The edge of a glass bandage on a motor's rotor could fray and lift at 3,000 rpm; this part holds it down. Distances are from the rotor core's end face. The bandage's last stretch lies from 4 to 7.5 mm at an outside diameter of 106.5 mm. Beyond it, from 7.5 to 9 mm, the end plate under the bandage, of aluminium 6061-T6, shows a bare land 106.6 mm across, and its end face runs in to a 99 mm bore. The stator, bored to 110 mm, must slide over the finished rotor. Temperatures run from a cold shop to above 100 °C, and each rotor needs one at either end.

There are only 1.75 mm between bandage and stator, so the ring is 1 mm thick and leaves 0.75 mm for the stator to pass. It is bored to 106.5 mm: just touching the bandage, and gripping the bare land by 0.1 mm. That stretch is at most 0.1 / 106.5 × 69,000 = 65 MPa, low for 6061-T6. Heated by 100 K the ring opens by about 0.24 mm and drops on.

The alloy is the end plate's own, so both grow alike and the grip stays when the rotor is hot. A lip 1 mm thick turns inward over the plate's end face and sets how far the ring goes on. The inner edge at the bandage is tapered, so that it slides over the glass instead of scraping it. Ring and lip are bored and turned in one clamping, then parted off.

The part in FreeCAD (millimetres):

```python
"""Securing ring."""

import FreeCAD as App
import Part
from FreeCAD import Vector

PLATE_T = 4
RIM_ID = 99
RIM_H = 9
RING_ID = 106.5
RING_T = 1


def profile(corners):
    """A closed half section through corners (r, z)."""
    points = [Vector(r, 0, z) for r, z in corners]
    return Part.Face(Part.makePolygon(points + points[:1]))


inner, outer = RING_ID / 2, RING_ID / 2 + RING_T
ring = profile([(inner + 0.3, PLATE_T), (outer, PLATE_T), (outer, RIM_H + RING_T), (RIM_ID / 2, RIM_H + RING_T), (RIM_ID / 2, RIM_H), (inner, RIM_H),
                (inner, PLATE_T + 0.8)]).revolve(Vector(0, 0, 0), Vector(0, 0, 1), 360)

result = ring
Part.show(result)
```
